- Front half of a robot hand's housing, from the wrist to below the fingers; it meets the back half on the plane y = 0.
- Datum: the wrist axis is z, from the wrist end; x toward the thumb, the palm at −y.
- Wrist plate: 60.9 mm across, from z = 17 to 23. Radial M2 set screws at z = 20, every 60° starting from −y, hold the shell.
- Thumb disc: 40 mm across, centre x 15, z 60, face at y = −13.8; it turns 40° toward the little finger and 25° the other way. The motor that swings the thumb turns with it behind the shell: up to 12 mm thick, axis at y = −7.5, reaching 41 mm from the disc's centre toward the little finger.
- The thumb, 24 mm thick, swings on a hinge along z at x 12.5, y −15.5, down to 15° from the palm's plane. With the disc turned or the thumb bent, the controller stops it sooner, at up to 44°, to keep it off the shell.
- Inner support: flat face at y = −11.5. M2 screws come through it from behind at x −33 and 32.6, z 101.5; no heads may show on the palm.
- Knuckle axes at z = 143.5 to 153.5; the fingers fold over the edge.
- A soft pad is bonded on. Fingertips press objects on it with 75 N in all.
- 2,000 a year.

The surface is curved all over and thin, so milling it from a block would waste nearly all the metal. I die-cast it in A380 with a 1.8 mm wall, which comes down to 1.2 mm under the pad and 1.5 mm at the bored collar, and machine only the collar, its holes and two M2 threads.

The shell grows from a 64 mm round collar to 94 mm across the palm. Its depth falls from 32 mm at the wrist to about 15 mm at the knuckles, and its upper edge steps with the fingers so that they can fold.

The disc turns in an opening that widens outward with its draft, from 41.3 to 41.9 mm, so it is at least 0.6 mm clear all round, at the bottom of a smooth funnel. Beside it a valley runs to the thumb's edge, where the thumb lies when it is swung out.

Two bosses reach back to the inner support and take the screws from behind, so the palm stays whole. The pad has a recess 0.6 mm deep, which protects its edge. Flat sides have 1.5° of draft, and the upper edge 3°. The edge of the recess opens outward by 5°, from a gap of 0.4 mm round the pad at its floor, and the fine seam at z = 112.6, 0.4 mm wide and 0.2 mm deep, is a V. With sides parallel to the die's pull, both would drag in the die.

The part in CadQuery (millimetres):

```python
"""Palm shell."""

import math

import cadquery as cq

PITCH = {1.6: 0.35, 2: 0.4, 2.5: 0.45, 3: 0.5, 8: 0.5, 10: 0.5}
DRAFT = 1.5
LEAN = math.tan(math.radians(DRAFT))
PALM_ROWS = [
    (0, 0, 32, 32, 32, 2, 2),
    (28, 0, 32, 32, 32, 2, 2),
    (33, -0.1, 32.8, 31.5, 32, 2.05, 2),
    (39, -0.3, 35.2, 30, 31.8, 2.2, 2.1),
    (46, -0.4, 39, 28, 31.2, 2.6, 2.3),
    (54, -0.5, 42.8, 26, 30.4, 3, 2.5),
    (62, -0.6, 45, 24.6, 29.5, 3.3, 2.7),
    (72, -0.7, 46.3, 23.2, 28.2, 3.6, 2.9),
    (84, -0.8, 46.8, 21.6, 26.3, 3.9, 3.2),
    (100, -0.9, 45.4, 19.6, 23.7, 4.2, 3.7),
    (113, -1, 43.3, 17.9, 21.4, 4.6, 4.5),
    (125, -1, 42.3, 16.5, 20, 5, 5.3),
    (148, -1, 41.6, 14.4, 19, 5, 5.8),
    (162, -1, 41.3, 13.4, 18.7, 5, 5.8),
]
PALM_WALL, SHELL_STEP, SHELL_START = 1.8, 2, -8
PALM_EDGE_DRAFT = 3
KNUCKLE_EDGE = [(-46, 131.5), (-42, 131.9), (-37, 134.2), (-31, 135), (-23.5, 135.2), (-18, 138.6), (-12, 140.2), (-4, 140.5), (2, 143.7), (8, 145.2), (14, 143.7), (20, 140.6), (28, 140.5), (36, 139.6), (44, 137.4)]
SEAM_Z, SEAM_W, SEAM_DEPTH, SEAM_ENDS = 112.6, 0.4, 0.2, (-38.5, 37)  # on each side, from the parting to the pad
COLLAR_SEAT = 61
COLLAR_HOLE = 2.2
COLLAR_HOLES_Z = 20
COLLAR_HOLES = 6
SHELL_SCREWS = [(-33, 101.5), (32.6, 101.5)]  # the palm shell's come from behind, through the inner support
COLLAR_CORE, PALM_BOSS_DRAFT = 60.2, 10  # the collar as cast
SHELL_BOSS = 5
SHELL_TAP = 3.7
PALM_PAD = [(-26.5, 44.8), (-19.4, 46.6), (-15.7, 52), (-14.5, 61), (-12.6, 73), (-8.3, 83.5), (-0.8, 93), (9, 97), (24, 97.4), (33, 100), (36.3, 107), (36.2, 118), (33, 127), (23, 133.5), (8, 136), (-10, 132), (-25, 126), (-34, 121.3), (-37.3, 116), (-39, 108), (-40.6, 96), (-41.5, 82), (-40.5, 67), (-37.7, 54), (-33, 46.8)]
PAD_SUNK = 0.6
PAD_GAP = 0.4
RECESS_DRAFT = 5
DISC_X, DISC_Z, DISC_D, DISC_GAP = 15, 60, 40, 0.6
FUNNEL_RIM, FUNNEL_R, FUNNEL_LIFT = -14.8, 34, (2, 5)  # how far the funnel reaches, and its shift toward the thumb and the fingers
DISC_ROOM = (47, -13.5, 2.5)  # behind the rim, for the swing motor: diameter, y, shift toward the little finger
VALLEY, VALLEY_DEPTH, VALLEY_FLANK = (40, 69, 22, 30), 0.44, 0.55  # where the thumb lies out beside the palm: x, z, half width, half height; shares of the palm's depth and of its own radius
DISC_SKIRT = (4, -7.4)
BAR_T = 11.5
WRIST_Z = (17, 23)


def front(y):
    """The plane of front outlines (x, z) at y; it faces the palm."""
    return cq.Plane.named("XZ", origin=(0, y, 0))


def spun(corners, plane=cq.Plane.named("XY"), centres=((0, 0),)):
    """Solids of revolution about the plane's normal, through corners (diameter, height)."""
    solid = cq.Workplane("XZ").polyline([(d / 2, h) for d, h in corners]).close().revolve(360, (0, 0, 0), (0, 1, 0)).val()
    return cq.Workplane("XY").newObject([solid.moved(plane.location * cq.Location((u, v, 0))) for u, v in centres])


def between(rows, at):
    """The row at a place, on curves that pass through the given rows and never overshoot them."""
    rates = [[(v - u) / (b[0] - a[0]) for u, v in zip(a, b)] for a, b in zip(rows, rows[1:])]
    slopes = [rates[0], *([2 * p * q / (p + q) if p * q > 0 else 0 for p, q in zip(a, b)] for a, b in zip(rates, rates[1:])), rates[-1]]
    k = min(max(sum(r[0] <= at for r in rows) - 1, 0), len(rows) - 2)
    h = rows[k + 1][0] - rows[k][0]
    t = (at - rows[k][0]) / h
    return [(1 + 2 * t) * (1 - t) ** 2 * a + t * (1 - t) ** 2 * h * p + t * t * (3 - 2 * t) * b + t * t * (t - 1) * h * q for a, b, p, q in zip(rows[k], rows[k + 1], slopes[k], slopes[k + 1])]


def arch(half, high, n, count, lean=0.0):
    """Evenly spaced points (u, v) over a half oval, from u = half to -half; n: 2 an ellipse, 5 nearly square; lean: how far its flanks slope in, for each unit of height."""
    fine = []
    for k in range(1201):
        t = math.pi * k / 1200
        v = high * abs(round(math.sin(t), 12)) ** (2 / n)
        fine.append((math.copysign((half - lean * v) * abs(math.cos(t)) ** (2 / n), math.cos(t)), v))
    run = [0]
    for a, b in zip(fine, fine[1:]):
        run.append(run[-1] + math.dist(a, b))
    points, i = [fine[0]], 0
    for k in range(1, count):
        s = run[-1] * k / count
        while run[i + 1] <= s:
            i += 1
        share = (s - run[i]) / (run[i + 1] - run[i])
        points.append(tuple(p + share * (q - p) for p, q in zip(fine[i], fine[i + 1])))
    return [*points, fine[-1]]


def bow(points, way, lean=0.0):
    """A spline that leaves its first point along way and comes back against it; both ends lean toward each other."""
    step, inward = (points[1] - points[0]).Length, (points[-1] - points[0]).normalized() * lean
    tangents = [(inward + way * sense).normalized() * step for sense in (1, -1)]
    return cq.Edge.makeSpline(points, tangents=tangents, parameters=list(range(len(points))), scale=False)


def palm_point(x, y, z):
    """Draws the palm's surface back into the funnel round the thumb disc, and into the valley beside it."""
    dx, dz, inner = x - DISC_X, z - DISC_Z, DISC_D / 2 + DISC_GAP
    r = max(math.hypot(dx, dz), 1)
    share = min((r - inner) / (FUNNEL_R + (FUNNEL_LIFT[0] * dx + FUNNEL_LIFT[1] * dz) / r - inner), 1)
    kept = 1 - (1 - share) ** 2 if share > 0 else share / (0.5 - 6 * share)
    proud = FUNNEL_RIM - y
    y += (1 - kept) * (proud + math.hypot(proud, 1.5) - 1.5 ** 2 / 30) / 2 * min(-y / 8, 1)
    down = min(max((1 - math.hypot((x - VALLEY[0]) / VALLEY[2], (z - VALLEY[1]) / VALLEY[3])) / VALLEY_FLANK, 0), 1)
    return x, y * (1 - VALLEY_DEPTH * down * down * (3 - 2 * down)), z


def shell_lean(full):
    """A shell's sides have draft where they are flat; the round collar needs none."""
    return LEAN * min(full - 2, 1)


def palm_section(z):
    _, centre, half, palm, _, full_palm, _ = between(PALM_ROWS, z)
    return [palm_point(centre + u, -v, z) for u, v in arch(half, palm, full_palm, 40, shell_lean(full_palm))]


def palm_body(grow=0.0, past=0.0):
    """The palm's half of the hand, grown along its normals; past: how far it runs over the parting."""
    wires = []
    for z in range(SHELL_START, PALM_ROWS[-1][0] + 1, SHELL_STEP):
        lean = shell_lean(between(PALM_ROWS, z)[5])
        below, row, above = ([cq.Vector(*p) for p in palm_section(z + dz)] for dz in (-1, 0, 1))
        points = []
        for k, p in enumerate(row):
            along = row[k + 1] - row[k - 1] if 0 < k < len(row) - 1 else cq.Vector(0, -1 if k == 0 else 1, 0)
            out = cq.Vector(-along.y, along.x, 0).normalized()
            points.append(p + out * (grow * math.hypot(1, (above[k] - below[k]).dot(out) / 2)))
        corners = [points[-1], *[cq.Vector(p.x, past, z) for p in (points[-1], points[0]) if past], points[0]]
        wires.append(cq.Wire.assembleEdges([bow(points, cq.Vector(0, -1, 0), lean), *(cq.Edge.makeLine(a, b) for a, b in zip(corners, corners[1:]))]))
    return cq.Workplane(obj=cq.Solid.makeLoft(wires))


def recess_rim(y):
    """The outline at y of the recess for the palm pad's L: it clears the pad by PAD_GAP at the recess's floor, and widens outward with its draft."""
    edge, points = cq.Edge.makeSpline([cq.Vector(x, z, 0) for x, z in PALM_PAD], periodic=True), []
    for k in range(60):
        at = edge.positionAt(k / 60)
        floor = between(palm_section(at.y)[::-1], at.x)[1] + PAD_SUNK
        out = edge.tangentAt(k / 60).cross(cq.Vector(0, 0, PAD_GAP + (floor - y) * math.tan(math.radians(RECESS_DRAFT))))
        points.append(cq.Vector(at.x + out.x, y, at.y + out.y))
    return cq.Wire.assembleEdges([cq.Edge.makeSpline(points, periodic=True, parameters=list(range(61)))])


def shell_room():
    """What the die's core forms of the palm's half: all its inside but the screw bosses."""
    (d, y, shift), collar = DISC_ROOM, WRIST_Z[1] + 0.1
    motor = spun([(0, 0), (d, 0), (d + 1, -8), (0, -8)], front(y), [(DISC_X - shift, DISC_Z)]).intersect(
        cq.Workplane("XY", origin=(0, 0, 30))
        .polyline([(-20, 0), (DISC_X + 6, 0), (DISC_X + 5, -20), (-21, -20)])
        .close()
        .extrude(60)
    )
    return (
        palm_body(-PALM_WALL, 1)
        .cut(spun([(COLLAR_CORE, SHELL_START - 1), (80, SHELL_START - 1), (80, collar + 4), (COLLAR_SEAT + 1, collar + 4), (COLLAR_CORE, collar)]))
        .cut(spun([(0, 0), (SHELL_BOSS, 0), (SHELL_BOSS + 20 * math.tan(math.radians(PALM_BOSS_DRAFT)), 10), (0, 10)], front(-BAR_T), SHELL_SCREWS))
        .union(motor)
    )


def above_shell():
    """What lies beyond the shell's wavy knuckle edge, which has draft."""
    slant = cq.Vector(0, -1, -math.tan(math.radians(PALM_EDGE_DRAFT)))
    above = (
        cq.Workplane("XZ")
        .spline(KNUCKLE_EDGE)
        .lineTo(60, KNUCKLE_EDGE[-1][1])
        .lineTo(60, 170)
        .lineTo(-60, 170)
        .lineTo(-60, KNUCKLE_EDGE[0][1])
        .close()
        .val()
    )
    return cq.Workplane(obj=cq.Solid.extrudeLinear(above, [], slant * 40)).translate(slant * -2)


def palm_recess():
    return cq.Workplane(obj=cq.Solid.makeLoft([recess_rim(-10), recess_rim(-30)], True)).cut(palm_body(-PAD_SUNK))


def seam_line(side, depth):
    """The seam's course at a depth under the skin, from the parting round to the pad on the little finger's side (-1) or the thumb's."""
    row = [cq.Vector(*p) for p in palm_section(SEAM_Z)][::side]
    inward = [cq.Vector(0, 0, -side).cross(b - a).normalized() for a, b in zip([row[0] + cq.Vector(0, 3, 0), *row], row)]
    return [(p + n * depth).toTuple()[:2] for p, n, q in zip(row, inward, [row[0], *row]) if side * (q.x - SEAM_ENDS[side > 0]) > 0]


def seam(side):
    """A V, SEAM_W wide at the skin; its sides run on as far outside the skin as it is deep."""
    wires = []
    for rise in (-1, 0, 1):
        line = seam_line(side, SEAM_DEPTH * (1 - 2 * abs(rise)))
        wires.append(
            cq.Workplane("XY", origin=(0, 0, SEAM_Z + rise * SEAM_W))
            .spline(line)
            .lineTo(line[-1][0] + side * 8, line[-1][1] - 8)
            .lineTo(side * 55, 1)
            .lineTo(line[0][0], 1)
            .close()
            .val()
        )
    return cq.Workplane(obj=cq.Solid.makeLoft(wires, True))


def shell_skin():
    """What its cavity forms: the half of the hand, solid, from z = 0 to the knuckle edge."""
    disc = DISC_D + 2 * DISC_GAP
    return (
        palm_body()
        .cut(above_shell())
        .cut(cq.Workplane("XY").box(100, 41, 20, centered=False).translate((-50, -40, -20)))
        .cut(palm_recess())
        .cut(spun([(0, 0), (disc, 0), (disc + 1.4, 20), (0, 20)], front(DISC_SKIRT[1] + 2), [(DISC_X, DISC_Z)]))
        .cut(seam(-1))
        .cut(seam(1))
    )


def shell_blank():
    """The casting, with its collar bored and drilled."""
    shell = (
        shell_skin()
        .cut(shell_room())
        .cut(cq.Workplane("XY", origin=(0, 0, WRIST_Z[1] + 0.1)).circle(COLLAR_SEAT / 2).extrude(-30))
    )
    hole = cq.Workplane("XZ", origin=(0, -COLLAR_SEAT / 2 - 3, COLLAR_HOLES_Z)).circle(COLLAR_HOLE / 2).extrude(-6)
    for k in range(COLLAR_HOLES):
        shell = shell.cut(hole.rotate((0, 0, 0), (0, 0, 1), 360 / COLLAR_HOLES * k))
    return shell


screws = cq.Workplane(front(-BAR_T)).pushPoints(SHELL_SCREWS)
result = (
    shell_blank()
    .cut(screws.circle(2 / 2).extrude(SHELL_TAP))
    .cut(cq.Workplane(front(-BAR_T)).pushPoints(SHELL_SCREWS).circle((2 - PITCH[2]) / 2).extrude(SHELL_TAP + 2 * PITCH[2]))
)
```
